A tilting camera head hangs between two fork arms under a drone's nose, and this piece covers the right arm and keeps the head's trunnion in its slot. Take the tilt axis as datum, with distances outward from the aircraft's centre plane. The trunnion is 5.6 mm in diameter, ends at 14.8 mm out, and lies in a slot of the fork that is open upward; a flex and three thin wires leave its hollow end and run aft inside the fork. The fork arm fills the space from 13.7 to about 17.5 mm out and continues aft from 6 mm behind the axis. It offers a hole for a 1.4 mm thread-forming screw, driven from above, 16 mm out and 3.9 mm ahead of the axis, in a shelf 1.0 mm above it. The ground is 13 mm below the axis. In a 10 g landing the trunnion brings about 0.3 N; the head turns through 90°. Yearly need: 50,000.

With 0.3 N to hold, the cheek is a cover first and a bearing second. It is an ABS moulding with 1.0 mm walls, hollow towards the fork.

A block inside it closes the top of the trunnion's slot. Its underside is hollowed to a 5.8 mm circle, which leaves 0.2 mm on the diameter for free turning. The hollow beside it lets the flex and wires turn aft, and the wall is cut away behind the axis for the fork arm.

The outside is three round steps, 20.2, 15.2 and 10.6 mm across, with their middle 3.4 mm behind and 1.4 mm below the tilt axis. The lowest point is then 11.5 mm below the axis, about 1.5 mm off the ground. One screw holds it. The screw's head sits in a 2.9 mm well on 1.0 mm of plastic, out of sight from the side.

CAD program (build123d, mm):

```python
"""Right cheek."""

import math
from collections import namedtuple
from functools import cache
from build123d import *

THIN = 1.0
DRAFT, DEEP_DRAFT = 0.7, 0.55  # walls; ribs and bores
SMALL_CLEAR = 1.6
SMALL_HEAD = 2.9
RECESS_HALF = 13.7
CHEEK_Z = 14.8
TILT_AT = (-3.4, 1.4)  # the axis lies ahead of and above the cheeks' middle, so that the chin clears the ground at every tilt
TRUNNION = 5.6
TRUNNION_END = 14.8
SPLINE = 3
SPLINE_FLAT = 1.1
SPLINE_END = 18.6
SERVO_PRESS = 0.02
CHEEK_STEPS = [(20.2, 18.7), (15.2, 19.9), (10.6, 20.9)]  # diameter, outer face
CHEEK_SCREW = (16, -7.3)
CHEEK_SHELF = 2.4
YOKE_TOP = 21
Disc = namedtuple("Disc", "u v d")
CUT, KEEP = Mode.SUBTRACT, Mode.INTERSECT


def spot(axis, at, u, v):
    """A sketch's point (u, v) on the plane square to an axis."""
    return Vector(*{"x": (at, u, v), "y": (u, at, v), "z": (u, v, at)}[axis])


def rect(u0, u1, v0, v1, r=0):
    return [(u0, v0, r), (u1, v0, r), (u1, v1, r), (u0, v1, r)]


def polar(radius, angle):
    return radius * math.cos(math.radians(angle)), radius * math.sin(math.radians(angle))


def turned(corners, angle, about=(0, 0)):
    """Corners turned about the origin and then moved to a point."""
    c, s = polar(1, angle)
    return [(about[0] + p[0] * c - p[1] * s, about[1] + p[0] * s + p[1] * c, *p[2:]) for p in corners]


def sketch(shape, axis, at, inset=0.0):
    """The face of a disc, or of corners (u, v, radius), drawn in by inset all round."""
    if isinstance(shape, Disc):
        return Face(Wire.make_circle(shape.d / 2 - inset, Plane(spot(axis, at, shape.u, shape.v), z_dir=spot(axis, 1, 0, 0))))
    if sum(a[0] * b[1] - b[0] * a[1] for a, b in zip(shape, [*shape[1:], shape[0]])) < 0:
        shape = shape[::-1]
    flat, bends = [Vector(*c[:2]) for c in shape], []
    for k, corner in enumerate(shape):
        a, b = (flat[k] - flat[k - 1]).normalized(), (flat[(k + 1) % len(flat)] - flat[k]).normalized()
        turn = math.atan2(a.cross(b).Z, a.dot(b))
        inward = Vector(-a.Y - b.Y, a.X + b.X).normalized()
        tip = flat[k] + inward * (inset / math.cos(turn / 2))
        r = max(corner[2] - math.copysign(1, turn) * inset, 0.25) if corner[2:] and corner[2] else 0
        run, bulge = r * math.tan(abs(turn) / 2), math.copysign(r / math.cos(turn / 2) - r, turn)
        bends.append([spot(axis, at, p.X, p.Y) for p in (tip - a * run, tip + inward * bulge, tip + b * run)])
    edges = []
    for here, after in zip(bends, [*bends[1:], bends[0]]):
        if (here[0] - here[2]).length > 1e-6:
            edges.append(Edge.make_three_point_arc(*here))
        if (here[2] - after[0]).length > 1e-6:
            edges.append(Edge.make_line(here[2], after[0]))
    return Face(Wire(edges))


def pad(shapes, start, end, draft=0.0, axis="z", inset=0.0, mode=Mode.ADD):
    """Extrudes the shapes along an axis; they narrow from start to end by the draft."""
    way = spot(axis, end - start, 0, 0).normalized()
    faces = [sketch(s, axis, start, inset) for s in shapes]
    return extrude([f if f.normal_at().dot(way) > 0 else -f for f in faces], abs(end - start), taper=draft, mode=mode)


def pocket(shapes, start, end, draft=0.0, axis="z", inset=0.0):
    return pad(shapes, start, end, draft, axis, inset, CUT)


@cache
def cheek_skin(inset):
    with BuildPart() as skin:
        for d, face in CHEEK_STEPS:
            pad([Disc(0, 0, d)], RECESS_HALF - 0.1 - inset, face - inset, 1, "x", inset)
        if not inset:
            fillet([e for d, face in CHEEK_STEPS for e in skin.edges().filter_by(GeomType.CIRCLE) if abs(e.center().X - face) < 0.01 and abs(e.radius - d / 2) < 0.3], 0.45)
    return skin.part


def yoke_gap():
    return [(2.6, -12), (13, -12), (13, YOKE_TOP - CHEEK_Z + 0.2), (2.6, YOKE_TOP - CHEEK_Z + 0.2)]


def cheek(keyed):
    """The left cheek, about its middle; keyed: with the socket that the servo's output is pressed into."""
    outside, room, within = cheek_skin(0), cheek_skin(THIN), cheek_skin(THIN / 2)
    inner_face, (x, y) = RECESS_HALF - 0.1, CHEEK_SCREW
    with BuildPart() as inner:
        # the screw's seat, and the cap over the trunnion
        pad([rect(y - 2.5, y + 2.5, CHEEK_SHELF - 0.07, 12), rect(y, TILT_AT[0] + 2.2, TILT_AT[1] + 1.9, TILT_AT[1] + TRUNNION / 2 + 1.4)], 21, inner_face, DEEP_DRAFT, "x")
        pocket([Disc(*TILT_AT, TRUNNION + 0.2)], inner_face, TRUNNION_END + 0.3, axis="x")
        if keyed:
            pad([Disc(*TILT_AT, SPLINE + 2.1)], 21, TRUNNION_END + 0.3, DRAFT, "x")
        add(within, mode=KEEP)
    with BuildPart() as cap:
        add(outside)
        add(room, mode=CUT)
        pocket([yoke_gap()], inner_face - 1, CHEEK_STEPS[0][1] - THIN, DRAFT, "x")
        add(inner.part)
        if keyed:
            pocket([turned(spline_section(-SERVO_PRESS), 0, TILT_AT)], TRUNNION_END, SPLINE_END + 0.3, axis="x")
        pocket([Disc(x, y, SMALL_HEAD)], 12, CHEEK_SHELF + THIN, DRAFT, inset=-0.05)
        pocket([Disc(x, y, SMALL_CLEAR)], CHEEK_SHELF - 0.3, CHEEK_SHELF + THIN)
    return cap.part


def spline_section(play=0.0):
    """The servo's output: round, with one flat."""
    r = SPLINE / 2 + play
    return [(-r, -r, r), (r, -r, r), (r, SPLINE_FLAT + play), (-r, SPLINE_FLAT + play)]


with BuildPart() as cap:
    mirror(cheek(False), Plane.YZ)

result = cap.part
```
